Please close the side openings of a welded control cabinet. Each opening is 580 mm deep and 315 mm high, between 90 mm square steel tubes with 6 mm corner radii. One design has to serve both sides.

Clean air is ducted in at the left and leaves at the right. The left side carries a fan with a 120 mm square frame, the right a grille of the same size. Both have M4 screws on a 105 mm square. Their centre lies 140 mm behind the opening's front edge, at half height. The grille has nine level slots, 88 mm long and 7 mm high, 11 mm apart. The fan moves at most 135 m³/h. Fingers must not reach it.

The cabinet stands beside a paint booth and is kept under slight pressure. Yearly need: 120.

The skin carries only a fan, so 1.5 mm DC01 sheet is enough. It is cut by laser in one pass, welded in and painted with the cabinet. It sits inside the tubes' corner radii, where its edges face flat steel. The blank measures 578 x 313 mm. At the opening's full 580 x 315 mm it would have no play, and a welded frame that has drawn in by even 0.5 mm would not take it. Weld and sealant close the 1 mm gap all round.

The air passes nine slots, 84 x 7 mm, at the grille's own 11 mm pitch, so the two rows line up. They give about 5,200 mm² of opening: 0.0375 m³/s / 0.0052 m² = 7.2 m/s at most. A 7 mm slot admits no more than a fingertip, and the air duct covers those in front of the fan. Between slots, 4 mm of steel stays. Four 4.5 mm holes on the 105 mm square take the M4 screws.

All cut-outs are symmetrical about half height. The same flat blank turned over therefore fits the other side, and there is no left or right hand to mix up.

The model, in FreeCAD:

```python
"""Side skin. The origin is the middle of its inner face: x runs to the rear, y along the height, z outward.
FAN_Y counts from the cabinet's front, which lies 90 ahead of the opening's front edge."""

import FreeCAD as App
import Part
from FreeCAD import Vector

DEPTH = 760
TUBE = 90
SILL_Z, DECK_Z = 100, 595  # underside and top of the base
SILL_TOP, RAIL_Z = SILL_Z + TUBE, DECK_Z - TUBE
BAY, BAY_H = DEPTH - 2 * TUBE, RAIL_Z - SILL_TOP
SKIN = 1.5
FAN_Y = 230
FAN_PITCH = 105
M4_CLEAR = 4.5
SIDES = (-1, 1)


def grid(a, b, u=0, v=0):
    """The four corners of an a by b pattern about (u, v)."""
    return [(u + i * a / 2, v + j * b / 2) for i in SIDES for j in SIDES]


def slot(x, y, length, width):
    """A slot along x through the skin, centred on (x, y), with its overall length."""
    r = width / 2
    h = length / 2 - r
    a, b = Vector(x - h, y - r, 0), Vector(x + h, y - r, 0)
    c, d = Vector(x + h, y + r, 0), Vector(x - h, y + r, 0)
    outline = Part.Wire([
        Part.LineSegment(a, b).toShape(),
        Part.Arc(b, Vector(x + h + r, y, 0), c).toShape(),
        Part.LineSegment(c, d).toShape(),
        Part.Arc(d, Vector(x - h - r, y, 0), a).toShape(),
    ])
    return Part.Face(outline).extrude(Vector(0, 0, SKIN))


# 1 clear all round, as welding draws the frame in
length, height = BAY - 2, BAY_H - 2
skin = Part.makeBox(length, height, SKIN, Vector(-length / 2, -height / 2, 0))

fan_x = FAN_Y - DEPTH / 2
cuts = [slot(fan_x, 11 * i, 84, 7) for i in range(-4, 5)]
cuts += [Part.makeCylinder(M4_CLEAR / 2, SKIN, Vector(x, y, 0))
         for x, y in grid(FAN_PITCH, FAN_PITCH, fan_x)]

result = skin.cut(cuts)
Part.show(result)
```
